Three of these hold a gas burner, under 1 kg in all, above the floor of a steel fire bowl. The burner is a square ring of 20 mm stainless tube with rounded corners, centred 18.2 mm above the floor, with the outer side of each straight 130 mm from the middle of the ring. Each bracket sits at the middle of a straight. Each bracket is held by a shoulder screw 140 mm from the middle of the ring; its shoulder is 5.5 mm across and 1.2 mm high, and its head 8.5 mm across. In use the ring reaches 500 °C and grows about 1.1 mm outward at each bracket, which must not bend anything. Rain gets in when the fire is off. 60,000 a year.

Heat decides both material and shape. I use 304 stainless, which stands 500 °C and rain and welds to the burner without a change of metal.

The bracket is an L in 1 mm sheet, 16 mm wide. Its upright touches the tube's outer side and ends 2 mm above the tube's centre, so the weld can be made where the two meet. The foot runs 18 mm outward along the floor.

A round hole would hold the ring while it grows. The foot has a slot instead, 9 mm long and 5.8 mm wide, pointing outward. Round the 5.5 mm shoulder that leaves 1.75 mm each way, more than the 1.1 mm needed. The sheet is 0.2 mm thinner than the shoulder is high, so the screw can be tight while the foot still slides.

A progressive die makes it with a single bend; the free corners are rounded to 2 mm.

The part in CadQuery (millimetres):

```python
"""Burner bracket.

X runs outward from the tube's outer side, 130 mm from the ring's middle; Z runs up from the bowl's floor.
HEIGHT, BURNER_Z and FLOOR_Z are heights above the ground.
"""

import cadquery as cq

PAN_T = 0.8
HEIGHT = 625
WELL_DEPTH = 12
PAN_DEPTH = 40
BURNER_Z = 592
STAY_T = 1
STAY_SCREW = 10
STAY_SLOT = (9, 5.8)
FLOOR_Z = HEIGHT - WELL_DEPTH - PAN_DEPTH + PAN_T

length = STAY_SCREW + 8
height = BURNER_Z - FLOOR_Z + 2

# Sheet bent at an inside radius of STAY_T, equally wide each side of the plane
bracket = (
    cq.Workplane("XZ")
    .polyline([
        (0, 0),
        (length, 0),
        (length, STAY_T),
        (STAY_T, STAY_T),
        (STAY_T, height),
        (0, height),
    ])
    .close()
    .extrude(16 / 2, both=True)
    .edges(cq.selectors.NearestToPointSelector((STAY_T, 0, STAY_T)))
    .fillet(STAY_T)
    .edges(cq.selectors.NearestToPointSelector((0, 0, 0)))
    .fillet(2 * STAY_T)
)

bracket = bracket.edges("(|Z and >X) or (|X and >Z)").fillet(2)

slot = cq.Workplane("XY").center(STAY_SCREW, 0).slot2D(*STAY_SLOT).extrude(STAY_T)

result = bracket.cut(slot)
```
